We need the first segment of a prosthetic finger, 400 a year. It turns 90° on the knuckle. Datum is the knuckle pivot, with x along the straight finger and z to its back.

- Knuckle block: 11 mm wide, pivot 4.5 mm, whose heads sit 15.4 apart. Its rounded nose at (11, 3.5) is the stop for a straight finger.
- Middle pin: 4 mm, at (42, 0), loaded with up to 620 N. The next segment's tongue is 10 wide.
- A 3 mm link crosses inside, from (6.5, 7) to below the middle pin.
- Drive pin: 2.5 × 14 mm, at (13.5, −10.4). A 6.4 mm nut, which slides along z = −14, pulls it toward the palm with up to 590 N, through a link with 13.5 mm between its pins.
- Return spring: coiled round the middle pin, inside the tongue. It opens the finger, and one leg presses up under the segment's back at (31, 7.6).

A blow on the back of the finger must fold it by 35° without moving the nut. Fingers stand 20 to 21 mm apart, so stay under 19 mm wide. The joints are open to dust and splashes.

The fold decides the inside. The drive pin sits in a reamed hole that opens into a curved slot, 2.7 mm wide. Pull and the return spring keep the pin in its seat; a blow lets the segment move along it for 35° and spares the screw.

The rest is a shell round moving parts, with crossing slots that a cutter reaches badly. I sinter it in PA12 and ream the pin holes in line. The slots leave 0.2 mm a side at the knuckle, 0.25 at the tongue and nut, and 0.3 at the link.

The walls follow the pins. The drive pin bears on about 3.5 mm at each side: 590 / (2.5 × 7.1) = 33 MPa. The middle pin has ears of about 2.5 mm: 620 / (4 × 5.1) = 30 MPa. The knuckle pivot takes both pulls together on ears of 2 mm: about 1170 / (4.5 × 4) = 65 MPa. That is a third above the 48 MPa tensile strength of sintered PA12, so the ears as drawn are too weak: the holes would stretch under full pull. Before it is made, each ear needs an 8 mm hole right through and a bronze bush pressed into it, 8 mm outside, 4.5 mm inside and 2 mm long. That brings the nylon to 1170 / (8 × 4) = 37 MPa, and must still be tested.

The back is shaped to land on the knuckle's nose, so a straight finger rests there and not on its drive. At its widest the segment is 17.2 mm, which leaves room between fingers.

CAD program (CadQuery, mm):

```python
"""First finger segment."""

import math
import cadquery as cq

LINK_PIN_D = 2.5
MIDDLE_PIN_D = 4
PIVOT_D = 4.5
PIN_PLAY = 0.05
LINK_PIN_EYE = LINK_PIN_D + PIN_PLAY
PIVOT_SEAT_D = 6.4
FIRST_LENGTH = 42
LINK_T = 3
DRIVE_PIN, FOLD_SLOT = (13.5, -10.4), [(13.8, -10.4), (18.2, -9.3), (21.5, -7.2)]
KNUCKLE_W = 11
TONGUE_W = 10
KNUCKLE_NOSE = (11, 3.5, 4)  # corner and radius: a straight finger lies against it, and spares its drive
LINK_NOTCH = (16.5, 5.6)  # end and width, in the back of the first segment
FINGER_GRIP = 15.4  # between the pivot's heads
FINGER_DIMPLE = ((36.5, 0), 4, 7.3)  # place, diameter, floor
BRIDGE_Z = 7.6
FIRST_ROWS = [(-7, 8.6, -17, 11, 5), (7, 8.6, -17, 9.8, 4.5), (22, 7.4, -17, 9.4, 4), (35, 7.8, -16, 9.5, 4), (48, 7.8, -14, 9.5, 4)]
NUT_D = 6.4


def polar(radius, angle):
    return radius * math.cos(math.radians(angle)), radius * math.sin(math.radians(angle))


def cross(at, d, y0=-30, y1=30):
    """A round along Y through the point (x, z) of a side view."""
    return cq.Workplane("XZ", origin=(at[0], y0, at[1])).circle(d / 2).extrude(y0 - y1)


def outline(corners):
    """A closed side view through corners (x, z) or (x, z, radius)."""
    spots, ends = [cq.Vector(c[0], c[1]) for c in corners], []
    for k, corner in enumerate(corners):
        here = spots[k]
        if len(corner) < 3:
            ends.append((here, None, here))
            continue
        back, on = (spots[k - 1] - here).normalized(), (spots[(k + 1) % len(spots)] - here).normalized()
        half = math.acos(back.dot(on)) / 2
        reach = corner[2] / math.tan(half)
        middle = here + (back + on).normalized() * (corner[2] * (1 / math.sin(half) - 1))
        ends.append((here + back * reach, middle, here + on * reach))
    start = ends[-1][2]
    view = cq.Workplane("XZ").moveTo(start.x, start.y)
    for first, middle, last in ends:
        view = view.lineTo(first.x, first.y)
        if middle is not None:
            view = view.threePointArc(middle, last)
    return view.close()


def side_prism(corners, half):
    """A side view (x, z), half as wide to each side."""
    return outline(corners).extrude(half, both=True)


def closed_spline(points):
    edge = cq.Edge.makeSpline(points, periodic=True, parameters=list(range(len(points) + 1)))
    return cq.Wire.assembleEdges([edge])


def oval(x, half, z0, z1, fullness):
    """A superellipse across X."""
    spots = []
    for k in range(20):
        c, s = polar(1, 18 * k + 9)
        r = (abs(c) ** fullness + abs(s) ** fullness) ** (-1 / fullness)
        spots.append(cq.Vector(x, r * c * half, (z0 + z1) / 2 + r * s * (z1 - z0) / 2))
    return closed_spline(spots)


def digit_skin(rows):
    return cq.Workplane(obj=cq.Solid.makeLoft([oval(*row) for row in rows]))


nose, (notch_x, notch_w) = KNUCKLE_NOSE[0], LINK_NOTCH

profile = (
    side_prism([(0, -5.5), (8.6, -5.5, 1), (9.4, -14, 3.4), (20.5, -13.2, 12), (29, -10, 6), (34, -4.4, 5), (FIRST_LENGTH, -4.6), (FIRST_LENGTH, 4.6), (35.4, 6, 1.5), (34.4, 11),
                (nose, 11), (nose, 6.6, 2), (4.5, 6.8, 6), (-1.5, 5.2)], 10)
    .union(cross((0, 0), 2 * 5.5, -10, 10))
    .union(cross((FIRST_LENGTH, 0), 2 * 4.6, -10, 10))
)
notch = (
    cq.Workplane("XY", origin=(nose, 0, BRIDGE_Z - 0.4))
    .slot2D(2 * (notch_x - nose), notch_w)
    .extrude(4)
)
# the drive pin leaves its seat along this slot when the finger is folded from outside, by up to 35 degrees
fold_slot = (
    cq.Workplane("XZ")
    .moveTo(*FOLD_SLOT[0])
    .threePointArc(*FOLD_SLOT[1:])
    .wire()
    .offset2D((LINK_PIN_D + 0.2) / 2)
    .extrude(10, both=True)
)

segment = (
    digit_skin(FIRST_ROWS)
    .intersect(profile)
    .cut(side_prism([(-7, -15), (8.4, -15), (8.4, 0.9), KNUCKLE_NOSE, (nose, 12), (-7, 12)], KNUCKLE_W / 2 + 0.2))
    .cut(notch)
    .cut(side_prism([(30, BRIDGE_Z), (29, -3), (32, -9), (49, -9), (49, BRIDGE_Z)], TONGUE_W / 2 + 0.25))
    .cut(side_prism([(5, BRIDGE_Z), (5, -7), (24, -7), (33, -9.6), (33, BRIDGE_Z)], LINK_T / 2 + 0.3))
    .cut(side_prism([(5, -4), (5, -15), (24, -15), (24, -4)], NUT_D / 2 + 0.25))
    .cut(fold_slot)
    .cut(cross((0, 0), PIVOT_D))
    .cut(cross((FIRST_LENGTH, 0), MIDDLE_PIN_D))
    .cut(cross(DRIVE_PIN, LINK_PIN_EYE))
)
for at, d, floor in (((0, 0), PIVOT_SEAT_D, FINGER_GRIP / 2), FINGER_DIMPLE):
    segment = segment.cut(cross(at, d, floor)).cut(cross(at, d, y1=-floor))

result = segment
```
